On the back of a suction cleaning head, a motor drives the brush inside by a belt. The belt passes through an opening in the head's back, so whatever covers it becomes part of the suction chamber.

Datum: the head's centre, on its back face; x to the right, y up, z away from the glass.
- Opening: x −248.5 to −209, y −77 to −6.
- Belt and pulleys: x −249 to −226. A bearing arm stands beside them to x −210, y −75 to −24, 55.5 mm high, with its outer corners rounded, 25 mm on the lower side and 12 mm on the upper.
- Motor: 36 mm across, x −226 to −136, axis at y −50.4, z 31.2. It moves up to 2 mm outward when the belt is tensioned. It hangs on a plate 62 × 17 mm with 5 mm corners, widened to a 38 mm disc round the motor, which lies across the belt's run at x −228 to −226 and moves with it.
- Its 4 mm lead leaves to the right and ends in a moulded, angled M8 plug, 11 mm across and 13.6 mm over its elbow.
- The head's left edge is at x −258.
- Inside pressure is 2 kPa below the air's. Spray and rain.
- It comes off for belt service. 80 a year.

The cover has to follow a belt, an arm and a motor of different widths, which is costly to fold and too few for a mould. So it is printed in PA12 powder with 2 mm walls, and painted.

It is one shell of three joined hoods. A tall guard with rounded shoulders holds belt and arm, a sleeve 42 mm wide inside passes the motor with 3 mm to spare, of which tensioning the belt takes up to 2, and a box behind it leaves 33 mm for the lead. With the motor fully out, its plate keeps 1.2 mm from the guard's upper shoulder, which has a radius of 38 mm, and from its lower wall, whose outer face lies at y −82.7. A 42 mm shoulder would leave only 0.3 mm and a wall at y −82 only 0.5 mm, no more than a print's tolerance.

The lead goes out through a 16 mm hole in line with the motor, with a split grommet for the 4 mm lead. With the grommet out, the lead's plug passes with 2.4 mm to spare over its elbow. For a 12 mm hole the elbow is 1.6 mm too big, and the cover could be neither threaded on to the lead nor taken off it.

Air must not leak in at the foot. The rim stops 2 mm short of the head's back, and bosses and ears reach down to it. They squeeze 3 mm foam to 2 mm, however hard the screws are driven. Three bosses take tapping screws from inside the head, and two ears beside the guard take them from outside. Suction on the footprint, about 23 N, pulls the cover on to its seal.

The part in build123d (millimetres):

```python
"""Motor cover.

x and y are the brief's, but z counts from the glass: the head's back lies at z = TRAY_D, 62.
In the comments u is y, d is z, and the tray is the head's sheet body, whose back the cover sits on."""

import math
from build123d import *

WALL = 2  # printed and formed covers
CLEAR = {3: 3.4, 3.5: 3.9, 4: 4.5, 4.2: 4.6, 5: 5.5, 6: 6.6, 8: 9, 12: 13}
PILOT = {3.5: 2.8, 4.2: 3.3}  # for tapping screws
LEAD_HOLE = 16  # the lead's plug passes when the split grommet is out
FOAM_SET = 2
BELT_PITCH = 3
BELT_TEETH = 80
PULLEY_TEETH = 24
BELT_C = (BELT_TEETH - PULLEY_TEETH) * BELT_PITCH / 2
TRAY = (516, 225)
TRAY_D = 62
BRUSH_D = 26
BELT_WAY = Vector(-0.6, 0.8)  # u, d, from the brush to its motor
BRUSH_MOTOR = (BELT_WAY.X * BELT_C, BRUSH_D + BELT_WAY.Y * BELT_C)
MOTOR_COVER, BELT_GUARD = (-175, -101, -94, -8, 130), (-253, -204, -82.7, -1, 122)  # x, x, u, u, d
MOTOR_COVER_SCREWS = [(-166, -81), (-110, -81), (-110, -36)]
MOTOR_COVER_EARS, EAR_T = [(-234, 7), (-234, -90)], 4
MOTOR_COVER_RIBS, GUARD_BAND = (-168, -136), -216  # x
MOTOR_SLEEVE = (BELT_GUARD[1] - 6, MOTOR_COVER[0] + 6, BRUSH_MOTOR[0] - 23, BRUSH_MOTOR[0] + 23, BRUSH_MOTOR[1] + 23)
X, U, D = Vector(1, 0, 0), Vector(0, 1, 0), Vector(0, 0, 1)
UP = (Align.CENTER, Align.CENTER, Align.MIN)
CUT = Mode.SUBTRACT


def at(x, y, z, way=D, across=None):
    """A place whose z points along way."""
    return Location(Plane((x, y, z), across or (U if abs(way.X) > 0.9 else X), way))


def rod(d, z0, z1, mode=Mode.ADD):
    with Locations((0, 0, min(z0, z1))):
        Cylinder(d / 2, abs(z1 - z0), align=UP, mode=mode)


def brick(x0, x1, y0, y1, z0, z1, mode=Mode.ADD):
    with Locations(((x0 + x1) / 2, (y0 + y1) / 2, (z0 + z1) / 2)):
        Box(abs(x1 - x0), abs(y1 - y0), abs(z1 - z0), mode=mode)


def holes(points, d, z0=-80, z1=80):
    with Locations(*points):
        rod(d, z0, z1, CUT)


def bosses(points, z0, z1, screw=3.5):
    """Bosses for tapping screws that enter at z0."""
    with Locations(*points):
        rod(2.6 * screw, z0, z1)
    holes(points, PILOT[screw], z0, z0 + math.copysign(min(abs(z1 - z0) - 1.5, 15), z1 - z0))


def hood(size, shoulders, inset):
    """A cover's section (u, d) at its left end; its shoulders have one bevel, or each its radius."""
    x0, _, u0, u1, d = size
    with BuildSketch() as section:
        with Locations((u0 + inset, TRAY_D)):
            Rectangle(u1 - u0 - 2 * inset, d - inset - TRAY_D, align=(Align.MIN, Align.MIN))
        if len(shoulders) == 1:
            chamfer(section.vertices().group_by(Axis.Y)[-1], shoulders[0] - 0.6 * inset)
        else:
            for u, r in zip((u0, u1), shoulders):
                fillet(section.vertices().sort_by_distance((u, d))[0], r - inset)
    return Plane.YZ.offset(x0 + inset) * section.sketch


with BuildPart() as cover:
    for inset, mode in ((0, Mode.ADD), (WALL, CUT)):
        for size, shoulders in ((MOTOR_COVER, [14]), (MOTOR_SLEEVE, [21, 21]), (BELT_GUARD, [28, 38])):
            extrude(hood(size, shoulders, inset), size[1] - size[0] - 2 * inset, X, mode=mode)
        if not inset:
            fillet([e for e in cover.faces().sort_by(Axis.X)[0].edges() if e.center().Z > TRAY_D + 1], 3)
            extrude(hood((GUARD_BAND, *BELT_GUARD[1:]), [28, 38], -1), 4, X)
            for x in MOTOR_COVER_RIBS:
                brick(x - 2, x + 2, MOTOR_COVER[2] - 3, MOTOR_COVER[2], TRAY_D, MOTOR_COVER[4] - 14)
    for x, y in MOTOR_COVER_SCREWS:  # webs from the bosses to the nearer end wall
        brick(x, min(MOTOR_COVER[0] + 1, MOTOR_COVER[1] - 1, key=lambda wall: abs(wall - x)), y - 4, y + 4, TRAY_D, TRAY_D + 16)
    for (x, y), wall in zip(MOTOR_COVER_EARS, BELT_GUARD[3:1:-1]):
        brick(x - 5, x + 5, wall, y, TRAY_D, TRAY_D + EAR_T)
    brick(-TRAY[0], 0, -TRAY[1], TRAY[1], TRAY_D, TRAY_D + FOAM_SET, CUT)  # bosses and ears seat on the tray and set the gasket's squeeze
    bosses(MOTOR_COVER_SCREWS, TRAY_D, TRAY_D + 16)
    with Locations(*MOTOR_COVER_EARS):
        rod(11, TRAY_D, TRAY_D + EAR_T)
    holes(MOTOR_COVER_EARS, CLEAR[4.2], TRAY_D, TRAY_D + EAR_T)
    holes([at(MOTOR_COVER[1], *BRUSH_MOTOR, X)], LEAD_HOLE, -WALL, 0)  # motor lead

result = cover.part
```
